Design the sleeve that holds a sealed motor's stator and gets rid of about 32 W into air drawn along its outside.

Heights are from its lower end. The stator is 48 mm across and sits from z = 4.7 to 24.7. A keyway in its back, 2.6 wide and 1.1 deep at 0 degrees, sets its angle. End caps close the sleeve at z = 0 and z = 29.4. Their O-ring spigots, 4.5 long, need bores of 47 mm below and 48.1 above. Each cap has three M2.5 screws at 26.6 mm radius, at 60, 180 and 300 degrees, and six air channels outside 25.5 mm radius, centred midway between multiples of 60 degrees.

The motor slides into a 58.5 mm bore. A 2.5 mm pin there, at 28 mm radius and 0 degrees, reaches 6 mm below the sleeve's top; the motor must not seat at any other angle. Peak torque is 0.7 N m. The air is wet. Quantity: 400 yearly.

Cooling decides the form. A 58 mm finned extrusion in 6063-T6 has seven gaps between each two of six ribs, 42 in all, in line with the caps' channels. They give about 2.4 times the perimeter of a plain tube. Sawn lengths then need only facing, boring, drilling, tapping, one milled notch and anodising.

The gaps are 1.9 mm wide, so the 2.5 mm pin can't enter one; it fits only the 2.6 mm notch milled in the rib at 0 degrees. Three of the other ribs hold the M2.5 threads.

The stator is shrunk into a 47.94 mm seat against a shoulder. With the stator taken as rigid, the 0.06 mm interference stresses the wall to 0.06 / 48 × 69,000 = 86 MPa on average. Of each 60 degrees, 43 are thin wall under the gaps and 17 are rib, 5 mm thick, which stretches less; so the thin wall takes about 86 × 60 / (43 + 17 × 1.5 / 5) = 107 MPa. 6063-T6 yields at 170 MPa or more. A radial pin through the wall enters the keyway, sets the angle and backs up the fit. All three bores are cut in one chucking, so that the caps and their bearings line up with the stator. The wall under the gaps is about 1.5 mm.

The part in CadQuery (millimetres):

```python
"""Motor case."""

import math
import cadquery as cq

SLIP = 0.04  # comes off a pilot's diameter
PRESS = 0.02  # interference of pins, hubs and plugs
SHRINK = 0.06  # of the stator in its case; 0.03 is left 50 K warmer
HOOK_T = 2
FOAM_H = 11
PAD_PLATE_PROUD = 0.5
PAD_WASHER_T = 1
PAD_BEARING = (12, 32, 15.9, 17.2)
SPINDLE_COLLAR_H = 4.1
SEAL_LAND_TOP = 8.6
ROTOR_SEAT_FROM = 22.3
STATOR_D = 48
STACK_H = 20
CASE_D, CASE_H, CASE_LOWER_BORE, CASE_UPPER_BORE = 58, 29.4, 47, 48.1
RIBS = 6
FLUTE_ROOT_D = 51
FIN_GAPS, FIN_GAP_W, FIN_PITCH = 7, 1.9, 6.5  # between two ribs; the pitch in degrees
STATOR_PIN_L = 6
STATOR_PIN_UP = 3
CAP_SCREW_D = 2.5
CAP_SCREW_R = 26.6
CAP_TAP_L = 6.5
LOWER_BEARING_DROP = 9
NOTCH_W, NOTCH_FROM, CASE_NOTCH_H = 2.6, 27.5, 6.5
MOTOR_BORE = 58.5
MOTOR_PIN_D = 2.5
FOAM_Z = HOOK_T
PAD_TOP = FOAM_Z + FOAM_H + PAD_PLATE_PROUD
SPINDLE_Z = PAD_TOP + PAD_WASHER_T
PAD_BEARING_Z = SPINDLE_Z + SPINDLE_COLLAR_H
SHAFT_Z = PAD_BEARING_Z + PAD_BEARING[2]
LOWER_BEARING_Z = SHAFT_Z + SEAL_LAND_TOP
CASE_Z = LOWER_BEARING_Z + LOWER_BEARING_DROP
STACK_Z = SHAFT_Z + ROTOR_SEAT_FROM
RIB_D = MOTOR_BORE - 2 * SLIP
CASE_STEP, STATOR_SEAT_D = STACK_Z - CASE_Z, STATOR_D - SHRINK
CAP_SCREW_ANGLES = range(60, 360, 120)


def polar(radius, angle):
    return radius * math.cos(math.radians(angle)), radius * math.sin(math.radians(angle))


def circle_of(radius, angles):
    return [polar(radius, angle) for angle in angles]


def case_inside():
    low, seat, high, stack_top = CASE_LOWER_BORE / 2, STATOR_SEAT_D / 2, CASE_UPPER_BORE / 2, CASE_STEP + STACK_H
    return [(low + 0.3, 0), (low, 0.8), (low, CASE_STEP), (seat, CASE_STEP), (seat, stack_top), (high, stack_top + 0.5), (high, CASE_H - 0.8), (high + 0.3, CASE_H)]


def case_profile():
    """The extruded section: seven air gaps between each two of the six ribs."""
    angles = [(rib + 0.5) * 360 / RIBS + (k - (FIN_GAPS - 1) / 2) * FIN_PITCH for rib in range(RIBS) for k in range(FIN_GAPS)]
    return (
        cq.Sketch()
        .circle(CASE_D / 2)
        .push([cq.Location((*polar(CASE_D / 2, a), 0), (0, 0, 1), a) for a in angles])
        .slot(CASE_D - FLUTE_ROOT_D - FIN_GAP_W, FIN_GAP_W, mode="s")
        .reset()
    )


def pin_notch():
    """Takes the housing's pin, through the upper cap and into the case."""
    return (
        cq.Workplane("XY", origin=(0, 0, CASE_H))
        .center(RIB_D / 2, 0)
        .slot2D(2 * (RIB_D / 2 - NOTCH_FROM) + NOTCH_W, NOTCH_W)
        .extrude(-CASE_NOTCH_H)
    )


def cap_taps(z, depth):
    return (
        cq.Workplane("XY", origin=(0, 0, z))
        .pushPoints(circle_of(CAP_SCREW_R, CAP_SCREW_ANGLES))
        .circle(CAP_SCREW_D / 2)
        .extrude(depth)
    )


bore = (
    cq.Workplane("XZ")
    .polyline([(0, 0), *case_inside(), (0, CASE_H)])
    .close()
    .revolve(360, (0, 0), (0, 1))
)
stator_pin = (
    cq.Workplane("YZ", origin=(CASE_D / 2, 0, CASE_STEP + STATOR_PIN_UP))
    .circle((MOTOR_PIN_D - PRESS) / 2)
    .extrude(-STATOR_PIN_L)
)

case = (
    cq.Workplane("XY")
    .placeSketch(case_profile())
    .extrude(CASE_H)
    .cut(bore)
    .cut(pin_notch())
    .cut(cap_taps(0, CAP_TAP_L))  # M2.5
    .cut(cap_taps(CASE_H, -CAP_TAP_L))
    .cut(stator_pin)  # for the pin that keys the stator
)

result = case
```
